In a servo motor's spring-applied brake, a lining ring 44 mm outside and 36 inside is pressed with 280 N against a fixed plate, which takes half the 4.5 N m brake torque. Seen from the shaft axis, three M3 screws at radius 25 (30°, 150°, 270°) hold the plate on 5 mm spacers, three 5.5 mm screw heads at radius 25 (90°, 210°, 330°) must pass through it to mount the finished brake, leads run down flats 51 mm apart facing ±x on a 56 mm round, and an 18.8 mm hub passes the middle. A wall stands 5.85 mm behind the lining's face, screw heads of 1.65 mm included; 600 a year.

The lining wants a flat, hard-wearing face, so this is S235 sheet, laser-cut, ground on both sides to 2.8 mm and nickel-plated. With its screw heads it takes 4.45 of the 5.85 mm.

The outline repeats the brake's 56 mm round and 51 mm flats and leaves the leads their path. Three notches, 6 mm wide, let the mounting screws' heads through. They reach in to radius 22, exactly the lining's outer edge, so the lining is backed all round.

The 30 mm bore clears the hub and stays 3 mm inside the lining. The closing screws have 3.2 mm holes, drilled in a jig, because they also place the plate. The notches' outer corners are rounded to 1 mm.

The model, in CadQuery:

```python
"""Pressure plate."""

from math import cos, hypot, radians, sin
import cadquery as cq

M3_CLOSE = 3.2
FRAME = 70
BRAKE_D, BRAKE_FLATS, BRAKE_CIRCLE, BRAKE_SCREW_ANGLE = 56, 51, 50, 90  # the leads run down the flats
PRESSURE_PLATE_T, PRESSURE_PLATE_BORE = 2.8, 30
HEAD_NOTCH_W = 6
NOTCH_R = 1


def polar(r, angle):
    return r * cos(radians(angle)), r * sin(radians(angle))


def circle_of(r, count, first=0):
    return [polar(r, first + k * 360 / count) for k in range(count)]


UNIT_SCREWS = circle_of(BRAKE_CIRCLE / 2, 3, -BRAKE_SCREW_ANGLE)

# A circle with two flats
plate = (
    cq.Workplane("XY")
    .circle(BRAKE_D / 2)
    .circle(PRESSURE_PLATE_BORE / 2)
    .extrude(PRESSURE_PLATE_T)
    .intersect(cq.Workplane("XY").rect(BRAKE_FLATS, FRAME).extrude(PRESSURE_PLATE_T))
)

# the mounting screws' heads pass down to the coil body
plate = plate.cut(
    cq.Workplane("XY")
    .polarArray(BRAKE_CIRCLE / 2 + HEAD_NOTCH_W, BRAKE_SCREW_ANGLE, 360, 3)
    .slot2D(3 * HEAD_NOTCH_W, HEAD_NOTCH_W)
    .extrude(PRESSURE_PLATE_T)
)

# rounds the horns and the ends of the flats
plate = (
    plate.edges("|Z")
    .filter(lambda e: hypot(e.Center().x, e.Center().y) > BRAKE_D / 2 - NOTCH_R)
    .fillet(NOTCH_R)
)

result = plate.cut(
    cq.Workplane("XY").pushPoints(UNIT_SCREWS).circle(M3_CLOSE / 2).extrude(PRESSURE_PLATE_T)
)
```
